A seated companion puppy has a rigid core in each leg. This part gives the right hind leg its soft thigh and paw under a removable fur coat. Sizes run from the middle plane (x), the neck axis (y, rearward) and the floor (z).

- Leg core: its back lies on x = -47 and it is 11 mm deep, outward. From a hip point at y 131, z 56 it runs forward and down, 48° from the vertical, from 6.5 mm above that point to 62 mm below. It tapers from 25 to 14 mm wide, with 5 mm corner radii.
- Coat: 5 mm thick. Its inside reaches x = -72 at the thigh and x = -82 at the paw, and lies 5 mm above the floor.
- Nothing may reach inward of x = -47, where loose filling begins.
- Load: a quarter of 15 N weight plus a 30 N hand, so 11 N. Under the weight alone, sinking must stay below 1.8 mm, or the charging contacts leave the range of the bed's springs; under the hand too, below 6.8 mm, or they touch the floor.
- It must stay on when the coat is pulled off.
- 30,000 a year.

The pad must feel like a leg, yet hold the puppy off the floor, so it is one block of moulded foam that fills the room between core and coat. Thigh and paw are a single shape, with no joint to open under the fur.

Its inner face is flat at x = -47, which lets it be pushed on sideways. The pocket follows the core's outline but is 0.4 mm smaller all round, so the foam grips without glue. It is 11.5 mm deep for a core of 11 mm: the flat face can then close fully before the core bottoms.

The core leans, so its underside rests on about 60 × 11 mm of foam as seen from above. The 11 N load gives roughly 17 kPa there on average. That calls for a firm grade, and the sinking has to be tested. The sole is rounded at its edge, as a paw is. The mould parts where the paw is widest, so its line steps outward from the flat face.

CAD program (FreeCAD, mm):

```python
"""Haunch pad right."""

import math

import FreeCAD as App
import Part
from FreeCAD import Vector

HAUNCH = (42, 129, 39, 35, 40, 44, 26)
HIND_PAW = (60, 98, 19, 27, 33, 24, 14)
SOLE_BLEND = 10
FUR = 5  # backing and laid pile, as one smooth layer
PLAY = 0.2
SHELL_DEPTH = FUR + PLAY
HIND_HIP = (47, 131, 56)
HIND_SLANT = 48
CORE_LONG, CORE_ABOVE, CORE_HEAD, CORE_FOOT, CORE_DEEP = 62, 6.5, 25, 14, 11


def sind(angle):
    return math.sin(math.radians(angle))


def cosd(angle):
    return math.cos(math.radians(angle))


def blend(a, b, width):
    """The nearer of two distances, rounded over width."""
    return min(a, b) - max(width - abs(a - b), 0) ** 3 / (6 * width * width)


def egg(row):
    x0, y0, z0, a, b, c, _ = row

    def form(x, y, z):
        u, v, w = (x - x0) / a, (y - y0) / b, (z - z0) / c
        size = math.hypot(u, v, w) + 1e-9
        return size * (size - 1) / (math.hypot(u / a, v / b, w / c) + 1e-9)

    return form


def clay(*rows):
    """Eggs blended into one form."""
    eggs = [(egg(row), row[-1]) for row in rows]

    def form(x, y, z):
        far = 1e9
        for one, width in eggs:
            far = blend(far, one(x, y, z), width)
        return far

    return form


def seated(form):
    return lambda x, y, z: -blend(-form(x, y, z), z, SOLE_BLEND)


def settle(form, point):
    """The nearest point on the form, and the way out there."""
    for _ in range(2):
        x, y, z = point
        far = form(x, y, z)
        slope = Vector(form(x + 0.01, y, z) - far, form(x, y + 0.01, z) - far, form(x, y, z + 0.01) - far) * 100
        point = Vector(x, y, z) - slope * (far / slope.dot(slope))
    return point, slope.normalize()


def leave(form, path):
    """How far along path, from a start inside, the form ends."""
    near, far = 0, 4
    while form(*path(far)) < 0:
        near, far = far, far + 4
    for _ in range(16):
        middle = (near + far) / 2
        near, far = (middle, far) if form(*path(middle)) < 0 else (near, middle)
    return near


def sections(form, start, end, across, around=48, along=40, step=1.5):
    """Rings of (point, way out) round a spine from start to end: the form's outline is followed from tip to tip on each side of the spine."""
    w = end - start
    length = w.Length
    w.normalize()
    u = (across - w * w.dot(across)).normalize()
    outlines = []
    for k in range(around):
        side = (u * cosd(360 * k / around) + w.cross(u) * sind(360 * k / around)).normalize()
        parts = list(zip(start, w, side))
        spot = lambda s, r: [a + b * s + d * r for a, b, d in parts]
        s, r, heading = -leave(form, lambda t: spot(-t, 0)), 0, 0
        points, run = [spot(s, r)], [0]
        while r >= 0:
            before, miss = heading, lambda a: form(*spot(s + step * math.sin(a), r + step * math.cos(a)))
            while abs(off := miss(heading)) > 0.002:
                heading += max(-0.3, min(0.3, off * 0.01 / max(off - miss(heading + 0.01), 0.002)))
            s, r = s + step * math.sin(heading), r + step * math.cos(heading)
            points.append(spot(s, r) if r >= 0 else spot(length + leave(form, lambda t: spot(length + t, 0)), 0))
            run.append(run[-1] + math.dist(*points[-2:]) * (1 + 5 * abs(heading - before) / step * (len(points) > 2)))
        outline, j = [], 0
        for i in range(along):
            t = 0.5 + (run[-1] - 1) * i / (along - 1)
            while run[j + 1] <= t:
                j += 1
            share = (t - run[j]) / (run[j + 1] - run[j])
            outline.append(settle(form, [a + (b - a) * share for a, b in zip(points[j], points[j + 1])]))
        outlines.append(outline)
    return list(zip(*outlines))


def spline(points, start, end):
    """The cubic edge that meets the points at parameters 0, 1, 2 and so on, with start and end as its end derivatives."""
    last = len(points) - 1
    rows = [(points[0] + start / 3, 0)]
    for i in range(1, last):
        a = 1 / 4 if i == 1 else 1 / 6
        c = 1 / 4 if i == last - 1 else 1 / 6
        known, share = rows[-1]
        pivot = 1 - a - c - a * share
        rows.append(((points[i] - known * a) / pivot, c / pivot))
    poles = [points[-1], points[-1] - end / 3]
    for known, share in reversed(rows):
        poles.append(known - poles[-1] * share)
    poles.append(points[0])
    curve = Part.BSplineCurve()
    curve.buildFromPolesMultsKnots(poles[::-1], [4] + [1] * (last - 1) + [4], [float(i) for i in range(last + 1)], False, 3)
    return curve.toShape()


def lofted(rings, depth=0):
    """The solid that lies depth under those rings; its two tips are tiny flats."""
    wires, half = [], len(rings[0]) // 2
    for i, ring in enumerate(rings):
        points = [point - out * depth for point, out in ring]
        if i in (0, len(rings) - 1):
            middle = sum(points, Vector()) / len(points)
            out = sum((way for _, way in ring), Vector()).normalize()
            points = [point - out * (point - middle).dot(out) for point in points]
        first, second = [(points[k + 1] - points[k - 1]) * (2 / 3) - (points[k + 2] - points[k - 2]) / 12 for k in (0, half)]
        wires.append(Part.Wire([
            spline(points[: half + 1], first, second),
            spline(points[half:] + points[:1], second, first),
        ]))
    return Part.makeLoft(wires, True, False, False, 8)


def both(points):
    """A symmetric outline from its left half."""
    return [*points, *[(-x, y) for x, y in reversed(points) if x]]


def leg_outline(inset=0, z=0):
    """The outline's edges, arcs and lines in turn, counterclockwise."""
    outline = both([(CORE_FOOT / 2, -CORE_LONG), (CORE_HEAD / 2, -CORE_ABOVE), (CORE_HEAD / 2, CORE_ABOVE)])
    corners = [Vector(x, y, z) for x, y in outline]
    radius = 5
    arcs = []
    for i, corner in enumerate(corners):
        before = (corner - corners[i - 1]).normalize()
        after = (corners[(i + 1) % len(corners)] - corner).normalize()
        out_before, out_after = Vector(before.y, -before.x, 0), Vector(after.y, -after.x, 0)
        out = (out_before + out_after).normalize()
        centre = corner - out * (radius / out.dot(out_before))
        arcs.append([centre + way * (radius - inset) for way in (out_before, out, out_after)])
    edges = []
    for i, arc in enumerate(arcs):
        edges.append(Part.Arc(*arc).toShape())
        edges.append(Part.LineSegment(arc[2], arcs[(i + 1) % len(arcs)][0]).toShape())
    return edges


def leg_pocket(inset, deep, taper):
    """The leg outline sunk to deep, with walls that lean inward by taper."""
    mouth = leg_outline(inset)
    floor = leg_outline(inset + deep * math.tan(math.radians(taper)), deep)
    faces = [Part.Face(Part.Wire(mouth)), Part.Face(Part.Wire(floor))]
    for low, high in zip(mouth, floor):
        a, b = low.valueAt(low.FirstParameter), low.valueAt(low.LastParameter)
        d, c = high.valueAt(high.FirstParameter), high.valueAt(high.LastParameter)
        if isinstance(low.Curve, Part.Circle):
            angle = math.degrees(low.Length / low.Curve.Radius)
            faces.append(Part.LineSegment(a, d).toShape().revolve(low.Curve.Center, Vector(0, 0, 1), angle))
        else:
            faces.append(Part.Face(Part.makePolygon([a, b, c, d, a])))
    return Part.makeSolid(Part.makeShell(faces))


def make_haunch_pad_left():
    form = seated(clay(HAUNCH, HIND_PAW))
    rings = sections(form, Vector(60, 90, 19), Vector(42, 135, 45), across=Vector(-1, 0, 0), around=32, along=36)
    room = Part.makeBox(100 - HIND_HIP[0], 150, 110, Vector(HIND_HIP[0], 50, -10))
    pad = lofted(rings, SHELL_DEPTH).common(room)

    # grips the core
    pocket = leg_pocket(2 * PLAY, CORE_DEEP + 0.5, 1)
    turn = App.Rotation(
        Vector(0, cosd(HIND_SLANT), -sind(HIND_SLANT)),
        Vector(0, sind(HIND_SLANT), cosd(HIND_SLANT)),
        Vector(1, 0, 0),
        "ZXY",
    )
    pocket.Placement = App.Placement(Vector(*HIND_HIP), turn)
    return pad.cut(pocket)


part = make_haunch_pad_left()

result = part.mirror(Vector(0, 0, 0), Vector(1, 0, 0))
Part.show(result)
```
